The lower arm of our robot has an open channel in its side, where a cable conduit runs. I want it covered, and an outside cable clipped to the cover.

Coordinates are from the shoulder axis: x across, z along the arm. The channel runs from x = −66 to 29 at z = 200, −61 to 29 at z = 330, and −54 to 33 at z = 425. The flat rim round it has M5 threads at (−67, 178), (39, 110), (33, 170), (−63, 336), (31, 340), (−55, 424) and (33, 410). The conduit is flexible. It is clipped 5 mm below the rim at z = 295 and 330, and leaves the channel at both ends, below z = 100 and above z = 450.

Two saddles hold the 14 mm cable, at z = 184 and z = 408. Each takes two M4 screws, at x = −45 and −11.

Every gram here loads the shoulder drive. Spatter falls on it. 1,200 a year.

Weight counts on this arm, so the cover is aluminium sheet, 5052-H32, only 2 mm thick. It is laser-cut and painted. The outline is broken by 0.5 mm on both faces, since people handle it and the piece is too large to tumble.

The edges follow the channel and lap over it by 7 to 9 mm on each side, enough to lie on the rim. The lower edge slopes, and runs just below the screws at (−67, 178) and (39, 110). The cover ends at z = 100 and z = 446, so the conduit can swing out beyond it.

Seven 5.5 mm holes take the M5 screws. The saddles need threads, but 2 mm of aluminium holds fewer than three turns of M4. I therefore cut four 5.4 mm holes for self-clinching nuts. These stand about 2 mm inside, away from the clips, where the flexible conduit can give way.

CAD program (CadQuery, mm):

```python
"""Lower arm cover. Its y is the brief's z, along the arm; its own z points out of the arm, from 0 on the rim."""

import math
import cadquery as cq


def ring(circle, count, start=0, centre=(0, 0)):
    return [polar(circle / 2, start + 360 * k / count, centre) for k in range(count)]


def polar(radius, angle, centre=(0, 0)):
    return centre[0] + radius * math.cos(math.radians(angle)), centre[1] + radius * math.sin(math.radians(angle))


SHEET = 2
PLATE_EDGE = 0.5
CLINCH_HOLE = 5.4
CLEAR = {3: 3.4, 4: 4.5, 5: 5.5, 6: 6.6, 8: 9, 10: 11, 16: 18}
ARM_COVER = [(-76, 168, 6), (-48, 160, 6), (6, 128, 20), (30, 100, 6), (49, 100, 6), (38, 200, 200), (38, 330, 200), (41, 418, 6), (-40, 446, 8), (-63, 430, 6)]
ARM_COVER_SCREWS = [(-67, 178), (39, 110), (33, 170), (-63, 336), (31, 340), (-55, 424), (33, 410)]
SADDLE_SPAN = 34
ARM_SADDLES = [(-28, 184, 90), (-28, 408, 90)]


def rounded(before, corner, after, radius):
    """Start, middle and end of the arc that rounds a corner."""
    a, b = (before - corner).normalized(), (after - corner).normalized()
    half = a.getAngle(b) / 2
    leg = radius / math.tan(half)
    return [corner + a * leg, corner + (a + b).normalized() * (radius / math.sin(half) - radius), corner + b * leg]


def outline(corners):
    """A closed outline of corners (u, v, radius)."""
    p = [cq.Vector(u, v, 0) for u, v, _ in corners]
    bends = [rounded(p[k - 1], p[k], p[(k + 1) % len(p)], c[2]) for k, c in enumerate(corners)]
    last = bends[-1][-1]
    sketch = cq.Workplane("XY").moveTo(last.x, last.y)
    for start, middle, end in bends:
        sketch = sketch.lineTo(start.x, start.y).threePointArc(middle, end)
    return sketch.close()


def saddle_holes(x, z, heading):
    return ring(SADDLE_SPAN, 2, heading + 90, (x, z))


result = (
    outline(ARM_COVER)
    .extrude(SHEET)
    .faces("|Z")
    .edges()
    .chamfer(PLATE_EDGE)
    .faces(">Z")
    .workplane(origin=(0, 0, 0))
    .pushPoints(ARM_COVER_SCREWS)
    .hole(CLEAR[5])
    .faces(">Z")
    .workplane(origin=(0, 0, 0))
    .pushPoints([p for s in ARM_SADDLES for p in saddle_holes(*s)])
    .hole(CLINCH_HOLE)
)
```
